A welding robot's turret turns on the fixed base and carries the arm. Millimetres from the upright axis at the floor: x forward, y far, z up.
- Base reducer: face z122, register 182, 8×M8 on 204 from 22.5°. Seal 55×72×8 above z158. Its 123 gear meets a 42 pinion.
- Upright motor: x−79.5, z174, pilot 70, 4×M6 on 90 at 45°.
- Shoulder axis x110, z385: reducer y−42, register 151, 16×M8 on 168 from 11.25°; motor y2, pilot 95, 4×M8 on 115 at 45°.
- Side cover y−125, M5 (x,z): (−226,146) (−226,200) (−112,222) (−36,228) (88,178) (96,146).
- Hood pillars z267, M5: x−108/−44, y±55.
- Wire bracket y79, M8: (−64,322) (−70,282) (−24,286).
- Arm buffers: (134,−90,162), (−143,−106,230).
- Eye bolts M12: (110,−8,492) (−73,−108,240) (−42,136,148).
- Base stop post: radius 165–177, top z131.
- Bundles of 18 and 21 rise through the reducer.
- Peaks: shoulder 1,400 N m, upright axis 800.
- 400 yearly.

Two drives, a cable room and a leaning neck in one piece make this a casting. I choose ductile iron, because the stop lug and the shoulder behind the arm's buffer take knocks. It is sand-cast on its side round a core pack, with 8 mm walls, and machined from four sides.

The upright motor and the bundles share an open well, 138 mm wide inside. A window in each side wall lets the wiring out. In front of the well the neck leans forward into a barrel 218 mm across, which leaves metal round the shoulder reducer's 183 mm flange.

At 1,400 N m the worst of the eight M8 on the 204 mm circle gains 4 × 1,400 / (8 × 0.204) = 3.4 kN, well under its preload. A lug at the front hangs low enough to meet the stop post. Pillars and bracket stand on raised pads, which keeps their milled faces small.

CAD program (CadQuery, mm):

```python
"""Turret."""

import math
import cadquery as cq

SHOULDER = (110, 385)  # J2, forward of J1 and above the floor
DRAFT = math.tan(math.radians(1))
STOCK = 2.5
LEAD_IN = 0.5
O_RING_ROOM = (1.6, 2.6)
PITCH = {2.5: 0.45, 3: 0.5, 4: 0.7, 5: 0.8, 6: 1, 8: 1.25, 10: 1.5, 12: 1.75, 20: 2.5}
MOTOR = {"J1": (80, 145, 8, 70, 6, 90, 6, 19, 33), "J2": (100, 180, 10, 95, 6, 115, 8, 19, 33)}
BUFFER_SIZE = (16, 30, 12)
BUFFER_SCREWS = [(2, -8), (2, 8)]
J1_CASE_D = 182
J1_CASE_RING = (204, 8, 22.5)
J1_MODULE = 1.5
J1_PINION_TEETH = 26
J1_WHEEL_TEETH = 80
J1_MOTOR_X, J1_MOTOR_Z = -J1_MODULE * (J1_PINION_TEETH + J1_WHEEL_TEETH) / 2, 174
J1_TEETH_Z = (140, 156)
GEAR_ROOM_TOP, SEAL_SEAT = 158, 8.5
J1_SEAL = (55, 72, 8)
TURRET_R, TURRET_UNDER, TURRET_DISC_TOP = 162, 122, 138
GEAR_HOUSING_R = 112
TURRET_FIXTURE_HOLES = [(-70, 125), (70, 125), (-20, -148)]  # they hold the casting on the mill
TURRET_WALL = 8
WELL_HALF = 77
WELL_CORNERS = [(-158, 133, 12), (62, 133, 12), (62, 304, 12), (-35, 304, 14), (-71, 276, 14), (-158, 276, 12)]
DUCT_CORNERS = [(-238, 134, 10), (113, 131, 10), (100, 187, 12), (38, 214, 30), (-14, 243, 20), (-90, 241, 40), (-188, 219, 40), (-238, 214, 10)]
DUCT_FACE, DUCT_FAR = -125, 30
SADDLE = [(-250, 174, 13), (-222, 174, 13)]  # the conduit lies in it round the duct's back
DUCT_SCREWS = [(-226, 146), (-226, 200), (-112, 222), (-36, 228), (88, 178), (96, 146)]
LIFT_BOSS, WELL_RIB = (-73, 226), (-159, -142, 222, 278, 7)
WELL_LEDGE_CORNERS = [(-62, 236, 7), (-14, 237, 10), (30, 213, 7), (30, 260, 7), (-62, 260, 10)]
EYE_BOLTS, EYE_THREAD = [(SHOULDER[0], -8, 492), (LIFT_BOSS[0], -108, 240), (-42, 136, 148)], 21
WELL_COVER_Z = 322
WELL_COVER_SCREWS, PILLAR = [(x, y) for x in (-108, -44) for y in (-55, 55)], (8, 55, 8)  # pillar: across flats, length, stud
PILLAR_SEAT, J1_DECK = WELL_COVER_Z - PILLAR[1], MOTOR["J1"][0] + 6
COLUMN_ROWS = [(130, 156, -84, 72, 58), (178, 158, -84, 70, 58), (226, 169, -84, 66, 52), (274, 188, -84, 61, 40), (322, 207, -83, 56, 26), (370, 213, -82, 54, 16)]  # z, front, near, far, corner
COLUMN_BACK = 22
BARREL_R, BARREL_Y = 109, (-86, 58)
J1_LUG_CORNERS = [(140, TURRET_UNDER - STOCK, 0), (177, TURRET_UNDER - STOCK, 0), (174, 156, 10), (158, 174, 6), (140, 174, 0)]
J2_BUFFER, J2_BUFFER_Y = (134, 162), -90  # a cast shoulder stands behind it
J2_REAR_BUFFER = (-143, -106)
J2_REAR_BUFFER_Z = 230
BARREL_MARK = (100, -48)  # radius and angle
NEAR_WINDOW = ((-26, 200), 48, 42, 16)
FAR_WINDOW = ((17, 243), 46, 94, 18)
COLUMN_CLIP, DUCT_CLIP, DUCT_CLIP_Y, DUCT_CLIP_ANGLE = (84, 180), (26, 212), -99, 48  # screws of the clips
WELL_CLIPS = [(5, 249), (20, 210)]  # inside the well's near wall, reached through the far window
BRACKET_PAD_Y, BRACKET_PAD_SCREWS = 79, [(-64, 322), (-70, 282), (-24, 286)]
BRACKET_PAD_CORNERS = [(-88, 262, 8), (-11, 262, 8), (-11, 302, 8), (-64, 346, 12), (-88, 322, 8)]
TURRET_CLIP, WELL_DRAIN, J1_GREASE = (-120, 205), (-125, 143), [(0, 147)]  # J1's gear room has its way in for grease here, and its way out under the reducer
CYCLOID = {"J2": (128, 151, 183, 20, -42, -24, 2)}
CASE_RING = {"J2": (168, 16, 11.25)}
GREASE_RING = {"J2": (124, 2, 0)}
LOCATING_HOLES = [(6, 100), (-44, 98), (4, 456), (-30, 478)]
MASTER_PIN = 8
GAUGE_PIN, GAUGE_DEPTH = 4, 4
CONDUIT_D = 21
CLIP_REACH = 8


def top(z, x=0, y=0):
    return cq.Plane((x, y, z), (1, 0, 0), (0, 0, 1))


def under(z, x=0, y=0):
    return cq.Plane((x, y, z), (1, 0, 0), (0, 0, -1))


def near(y, x=0, z=0):
    return cq.Plane((x, y, z), (1, 0, 0), (0, -1, 0))


def far(y, x=0, z=0):
    return cq.Plane((x, y, z), (1, 0, 0), (0, 1, 0))


def raised(plane, distance):
    return cq.Plane(plane.origin + plane.zDir * distance, plane.xDir, plane.zDir)


def flip(spots):
    """Spots or rounds of a top, near or front plane, as the opposite plane sees them."""
    return [(u, -v, *rest) for u, v, *rest in reversed(spots)]


def polar(radius, angle, centre=(0, 0)):
    return centre[0] + radius * math.cos(math.radians(angle)), centre[1] + radius * math.sin(math.radians(angle))


def ring(circle, count, start=0):
    return [polar(circle / 2, start + 360 * k / count) for k in range(count)]


def shifted(spots, centre, angle=0):
    return [(*polar(v, angle + 90, polar(u, angle, centre)), *rest) for u, v, *rest in spots]


def flanks(rounds):
    """The outward normal of the straight after each round."""
    normals = []
    for (u, v, r), (u2, v2, r2) in zip(rounds, rounds[1:] + rounds[:1]):
        angle = math.atan2(v2 - v, u2 - u) - math.acos((r - r2) / math.hypot(u2 - u, v2 - v))
        normals.append(cq.Vector(math.cos(angle), math.sin(angle)))
    return normals


def corners(points):
    """The rounds of a polygon with rounded corners."""
    normals, rounds = flanks([(u, v, 0) for u, v, _ in points]), []
    for k, (u, v, r) in enumerate(points):
        a, b = normals[k - 1], normals[k]
        r = math.copysign(r, a.cross(b).z)
        centre = cq.Vector(u, v) - (a + b) * (r / (1 + a.dot(b)))
        rounds.append((centre.x, centre.y, r))
    return rounds


def oblong(u0, u1, v0, v1, r=0):
    return corners([(u0, v0, r), (u1, v0, r), (u1, v1, r), (u0, v1, r)])


def window(centre, width, height, r=0, angle=0):
    return shifted(oblong(-width / 2, width / 2, -height / 2, height / 2, r), centre, angle)


def disc(r, centre=(0, 0)):
    return [(*centre, r)]


def outline(plane, rounds, inset=0):
    """The wire round a list of rounds, smaller by inset all round."""
    if len(rounds) == 1:
        u, v, r = rounds[0]
        return cq.Wire.makeCircle(r - inset, cq.Vector(u, v, 0), cq.Vector(0, 0, 1)).moved(cq.Location(plane))
    normals, ends, edges = flanks(rounds), [], []
    for k, (u, v, r) in enumerate(rounds):
        a, b, centre = normals[k - 1], normals[k], cq.Vector(u, v)
        if r * (r - inset) <= 0:
            ends.append((centre + (a + b) * ((r - inset) / (1 + a.dot(b))),) * 2)
        else:
            ends.append((centre + a * (r - inset), centre + b * (r - inset)))
    for k, (start, end) in enumerate(ends):
        if (end - start).Length > 1e-6:
            edges.append(cq.Edge.makeTangentArc(start, cq.Vector(-normals[k - 1].y, normals[k - 1].x), end))
        onward = ends[(k + 1) % len(ends)][0]
        if (onward - end).Length > 1e-6:
            edges.append(cq.Edge.makeLine(end, onward))
    return cq.Wire.assembleEdges(edges).moved(cq.Location(plane))


def prism(plane, rounds, depth, inset=0):
    return cq.Workplane(obj=cq.Solid.extrudeLinear(outline(plane, rounds, inset), [], plane.zDir * depth))


def slab(plane, rounds, depth, edge=0, inset=0):
    """A body that tapers away from the plane by the foundry's draft, with its far edge rounded."""
    end = raised(plane, depth)
    wires = [outline(plane, rounds, inset), outline(end, rounds, inset + abs(depth) * DRAFT)]
    body = cq.Workplane(obj=cq.Solid.makeLoft(wires, True))
    if edge:
        body = body.edges().filter(lambda e: abs(end.toLocalCoords(e.Center()).z) < 1e-4).fillet(edge)
    return body


def across(rounds, y_near, y_far, edge=0):
    """A body drawn both ways from a parting at y = 0."""
    return slab(near(0), rounds, -y_near, edge).union(slab(near(0), rounds, -y_far, edge))


def rod(plane, d, length):
    return cq.Workplane(plane).circle(d / 2).extrude(length)


def turned(profile, plane, spots=((0, 0),)):
    """A profile of radius and height, revolved about the plane's normal at each spot."""
    body = cq.Workplane("XZ").polyline(profile).close().revolve(360, (0, 0, 0), (0, 1, 0)).val()
    return cq.Workplane(plane).pushPoints(spots).eachpoint(lambda loc: body.moved(loc), True)


def faced(plane, rounds=None, above=8):
    """A milled flat: the whole side, or only inside an outline."""
    return prism(plane, rounds or window((0, 0), 2000, 2000), above)


def bored(plane, d, depth, fit=False):
    """A round pocket. One that fits is H7 and has a lead-in."""
    mouth = [(d / 2, -LEAD_IN), (d / 2 + LEAD_IN, 0)] if fit else [(d / 2, 0)]
    return turned([(0, -depth), (d / 2, -depth), *mouth, (0, 0)], plane)


def sealed_bore(plane, d, depth):
    """A register with the room for an O-ring at its mouth."""
    room = bored(plane, d + 2 * O_RING_ROOM[0], O_RING_ROOM[1])
    return room.union(bored(raised(plane, -O_RING_ROOM[1]), d, depth - O_RING_ROOM[1], fit=True))


def drilled(plane, spots, d, depth):
    """Through holes."""
    return cq.Workplane(plane).pushPoints(spots).circle(d / 2).extrude(-depth)


def pinned(plane, spots, d, depth, deeper=1):
    """Blind reamed holes, drilled so much deeper."""
    core, floor = ream_drill(d) / 2, depth + deeper
    tip = (0, -floor - core * math.tan(math.radians(20)))
    return turned([(0, 0), (d / 2, 0), (d / 2, -depth), (core, -depth), (core, -floor), tip], plane, spots)


def spotfaced(plane, spots, d, above):
    """Flat seats on the plane, sunk through what stands above it."""
    return cq.Workplane(plane).pushPoints(spots).circle(d / 2).extrude(above)


def ream_drill(d):
    return round(d - (0.1 if d < 5 else 0.2), 1)


def tap_drill(m, pitch=None):
    return round((m - (pitch or PITCH[m])) * 20) / 20


def tapped(plane, spots, m, depth, through=False, pitch=None):
    """Threads. A blind one is drilled three pitches deeper."""
    core, floor = tap_drill(m, pitch) / 2, depth + 3 * (pitch or PITCH[m])
    end = [(0, -depth)] if through else [(core, -depth), (core, -floor), (0, -floor - core * math.tan(math.radians(20)))]
    return turned([(0, 0), (m / 2, 0), (m / 2, -depth), *end], plane, spots)


def motor_screws(axis):
    return ring(MOTOR[axis][5], 4, 45)


def clip_screw(d):
    """From a P-clip's bundle to its screw."""
    return d / 2 + CLIP_REACH


J2_MASTER = shifted(LOCATING_HOLES[:1], SHOULDER)[0]
J2_REAR_PLANE = top(J2_REAR_BUFFER_Z, *J2_REAR_BUFFER)


def column(rows, wall=0):
    """The turret's neck, which leans forward and flows into the shoulder barrel."""
    sections = []
    for z, nose, y0, y1, r in rows:
        lean = 3 * y1 * DRAFT
        shape = corners([(COLUMN_BACK, y0, 14), (nose - lean, y0, r), (nose, 0, 0), (nose - lean, y1, r), (COLUMN_BACK, y1, 14), (COLUMN_BACK - lean, 0, 0)])
        sections.append(outline(top(z), shape, wall))
    return cq.Workplane(obj=cq.Solid.makeLoft(sections))


_, case_d, flange_d, _, seat, case_end, motor_y = CYCLOID["J2"]


def turret_casting():
    duct, deck = corners(DUCT_CORNERS), J1_MOTOR_Z + STOCK
    mouth, inner = near(DUCT_FACE - STOCK), WELL_HALF - TURRET_WALL
    casting = (
        across(duct, DUCT_FACE - STOCK, DUCT_FAR)
        .cut(slab(mouth, duct, DUCT_FACE - STOCK - DUCT_FAR + TURRET_WALL, inset=TURRET_WALL))
        .union(slab(near(0), window((J2_REAR_BUFFER[0], J2_REAR_BUFFER_Z - 5), 38, 20, 3), 16 - J2_REAR_BUFFER[1]))
        .union(cq.Workplane(mouth).pushPoints(DUCT_SCREWS).circle(15 / 2).extrude(-22))
        .union(prism(mouth, SADDLE, DUCT_FACE - STOCK - DUCT_FAR + 2, inset=-TURRET_WALL).intersect(prism(mouth, duct, -200, inset=4)))
        .cut(prism(mouth, SADDLE, -200))
        .union(across(corners(WELL_CORNERS), -WELL_HALF, WELL_HALF, 4))
        .union(across(oblong(*WELL_RIB), -WELL_HALF - 7, WELL_HALF - 7, 5))
        .union(slab(near(2 - WELL_HALF), corners(WELL_LEDGE_CORNERS), 8, 5))
        .union(column(COLUMN_ROWS))
        .union(slab(near(0), oblong(104, J2_BUFFER[0] + 8, 132, J2_BUFFER[1] + 20, 6), STOCK - J2_BUFFER_Y, 2))
        .union(slab(near(0), oblong(96, J2_BUFFER[0] - 4, 145, J2_BUFFER[1] + 19, 5), BUFFER_SIZE[2] - J2_BUFFER_Y, 2))
        .union(across(corners(J1_LUG_CORNERS), -10, 10))
        .union(slab(near(50, *COLUMN_CLIP), window((0, 8), 20, 38, 8), 50 - BRACKET_PAD_Y - STOCK))
        .cut(column(COLUMN_ROWS, TURRET_WALL))
        .cut(prism(top(TURRET_UNDER), oblong(WELL_CORNERS[0][0] + TURRET_WALL, 52, -inner, inner, 8), 200))
        .union(rod(top(TURRET_UNDER - STOCK), 2 * TURRET_R, 30).intersect(across(oblong(-200, 200, 100, TURRET_DISC_TOP), -170, 170)))
        .union(rod(top(TURRET_UNDER), 2 * GEAR_HOUSING_R, 60).intersect(across(oblong(-200, 200, 100, J1_MOTOR_Z - 2), -170, 170)))
        .union(prism(top(TURRET_UNDER, J1_MOTOR_X), window((0, 0), J1_DECK, J1_DECK, 11), deck - TURRET_UNDER))
        .union(slab(near(inner + 20), disc(11, J1_GREASE[0]), inner + 20 - GEAR_HOUSING_R - STOCK))
        .union(across(disc(BARREL_R, SHOULDER), *BARREL_Y, 6))
        .union(slab(near(-inner - 2), window(LIFT_BOSS, 33, 35, 11), 66, 8))
        .union(slab(near(inner + 20), window((EYE_BOLTS[2][0], TURRET_DISC_TOP + 2), 32, 22, 3), inner + 6 - EYE_BOLTS[2][1]))
    )
    for x, y in WELL_COVER_SCREWS:
        casting = casting.union(prism(top(PILLAR_SEAT + STOCK), window((x, y + math.copysign(7, y)), 13, 27, 6), -20))
    return (
        casting
        .union(slab(near(inner), corners(BRACKET_PAD_CORNERS), inner - BRACKET_PAD_Y - STOCK))
        .union(slab(near(inner + 2), window((TURRET_CLIP[0], TURRET_CLIP[1] + 8), 22, 44, 8), inner + 2 - BRACKET_PAD_Y - STOCK))
        .cut(slab(near(BARREL_Y[0], *SHOULDER), disc(flange_d / 2), BARREL_Y[0] - seat + STOCK, 3))
        .cut(slab(near(seat - STOCK, *SHOULDER), disc(case_d / 2 - STOCK), seat - STOCK - case_end - 10, 4))
        .cut(slab(far(inner - 3, *SHOULDER), disc(BARREL_R - 11), motor_y + STOCK - inner + 3, 8))
        .cut(rod(near(10, *SHOULDER), MOTOR["J2"][3] - 2 * STOCK, 30))
        .cut(turned([(0, 110), (J1_CASE_D / 2 - STOCK, 110), (J1_CASE_D / 2 - STOCK, GEAR_ROOM_TOP - 5), (J1_CASE_D / 2 - 8, GEAR_ROOM_TOP), (J1_SEAL[0] / 2 + 2, GEAR_ROOM_TOP), (J1_SEAL[0] / 2 + 2, 180), (0, 180)], top(0)))
        .cut(rod(top(J1_TEETH_Z[0] - 3, J1_MOTOR_X), 56, 45))
        .cut(prism(near(-inner + 1), window(*NEAR_WINDOW), TURRET_WALL + 2))
        .cut(prism(near(inner - 1), window(*FAR_WINDOW), -TURRET_WALL - 2))
        .cut(prism(top(198), oblong(-18, 44, DUCT_FACE - 10, -86, 6), 50))  # the arm's bundle leaves here
        .union(rod(near(-inner - 4, *polar(7, DUCT_CLIP_ANGLE + 90, DUCT_CLIP)), 28, STOCK - DUCT_CLIP_Y - inner - 4))
    )


j1_motor, j2_case, j2_motor = top(J1_MOTOR_Z, J1_MOTOR_X), near(seat, *SHOULDER), far(motor_y, *SHOULDER)
boss_x, boss_z = LIFT_BOSS
land = corners([(-250, 125, 10), (-135, 125, 10), (-110, 135.6, 10), (125, 135.6, 10), (125, 255, 10), (boss_x + 17, 255, 10), (boss_x + 17, boss_z - 18, 10), (boss_x - 17, boss_z - 18, 10), (boss_x - 17, 255, 10), (-250, 255, 10)])
turret = (
    turret_casting()
    .cut(faced(under(TURRET_UNDER)))
    .cut(sealed_bore(under(TURRET_UNDER), J1_CASE_D, 16))
    .cut(bored(under(GEAR_ROOM_TOP), J1_SEAL[1], SEAL_SEAT, fit=True))  # for the 55 x 72 x 8 lip seal
    .cut(tapped(under(TURRET_UNDER), ring(*J1_CASE_RING), 8, 18))
    .cut(drilled(under(TURRET_UNDER), flip(TURRET_FIXTURE_HOLES), 8, TURRET_DISC_TOP - TURRET_UNDER))
    .cut(faced(j1_motor, window((0, 0), J1_DECK + 1, J1_DECK + 1, 10), 4))
    .cut(sealed_bore(j1_motor, MOTOR["J1"][3], 8))
    .cut(tapped(j1_motor, [s for s in motor_screws("J1") if s[0] < 0], MOTOR["J1"][6], 14))
    .cut(tapped(j1_motor, [s for s in motor_screws("J1") if s[0] > 0], MOTOR["J1"][6], J1_MOTOR_Z - GEAR_ROOM_TOP, through=True))
    .cut(bored(near(BARREL_Y[0], *SHOULDER), flange_d + 4, seat - BARREL_Y[0]))
    .cut(sealed_bore(j2_case, case_d, case_end - seat + 2))
    .cut(tapped(j2_case, ring(*CASE_RING["J2"]), 8, 18))
    .cut(faced(near(DUCT_FACE), land, 4))
    .cut(tapped(near(DUCT_FACE), DUCT_SCREWS, 5, 10))
    .cut(faced(near(DUCT_CLIP_Y), disc(15, polar(7, DUCT_CLIP_ANGLE + 90, DUCT_CLIP)), 4))
    .cut(tapped(near(DUCT_CLIP_Y), [DUCT_CLIP], 5, 10))
    .cut(faced(near(J2_BUFFER_Y, *J2_BUFFER), oblong(-BUFFER_SIZE[0] / 2, 16, -23, 30, 8), BUFFER_SIZE[2] + 1))
    .cut(tapped(near(J2_BUFFER_Y, *J2_BUFFER), shifted(BUFFER_SCREWS, (0, 0), 180), 5, 12))
    .cut(faced(J2_REAR_PLANE, oblong(-28, 18, -26, 17, 9), 7))
    .cut(tapped(J2_REAR_PLANE, [(0, 0)], 8, 14, through=True))
    .cut(pinned(near(BARREL_Y[0]), [J2_MASTER], MASTER_PIN, 8))
    .cut(pinned(near(BARREL_Y[0]), [polar(*BARREL_MARK, SHOULDER)], GAUGE_PIN, GAUGE_DEPTH))
)
for x, y, z in EYE_BOLTS:
    turret = turret.cut(faced(top(z, x, y), disc(17), 5)).cut(tapped(top(z, x, y), [(0, 0)], 12, EYE_THREAD))
turret = (
    turret
    .cut(spotfaced(top(PILLAR_SEAT), WELL_COVER_SCREWS, 16, STOCK))
    .cut(tapped(top(PILLAR_SEAT), WELL_COVER_SCREWS, 5, 10))
    .cut(bored(raised(j2_motor, STOCK), 146, STOCK))
    .cut(sealed_bore(j2_motor, MOTOR["J2"][3], 17))
    .cut(tapped(j2_motor, motor_screws("J2"), 8, 16, through=True))
    .cut(tapped(j2_motor, ring(*GREASE_RING["J2"]), 8, 16, through=True, pitch=1))
    .cut(faced(far(BRACKET_PAD_Y), flip(oblong(-140, 0, 184, 355, 10)), 4))
    .cut(tapped(far(BRACKET_PAD_Y), flip(BRACKET_PAD_SCREWS), 8, 10, through=True))
    .cut(tapped(far(BRACKET_PAD_Y, *TURRET_CLIP), [(0, -clip_screw(CONDUIT_D))], 5, 10, through=True))
    .cut(faced(far(BRACKET_PAD_Y, *COLUMN_CLIP), window((0, -8), 24, 42, 10), 4))
    .cut(tapped(far(BRACKET_PAD_Y, *COLUMN_CLIP), [(0, 0)], 5, 10))
    .cut(spotfaced(far(GEAR_HOUSING_R), flip(J1_GREASE), 15, 4))
    .cut(tapped(far(GEAR_HOUSING_R), flip(J1_GREASE), 8, 26, through=True, pitch=1))
    .cut(tapped(far(TURRET_WALL - WELL_HALF), flip(WELL_CLIPS), 5, 8))
    .cut(drilled(far(WELL_HALF), flip([WELL_DRAIN]), 8, TURRET_WALL))
)

result = turret
```
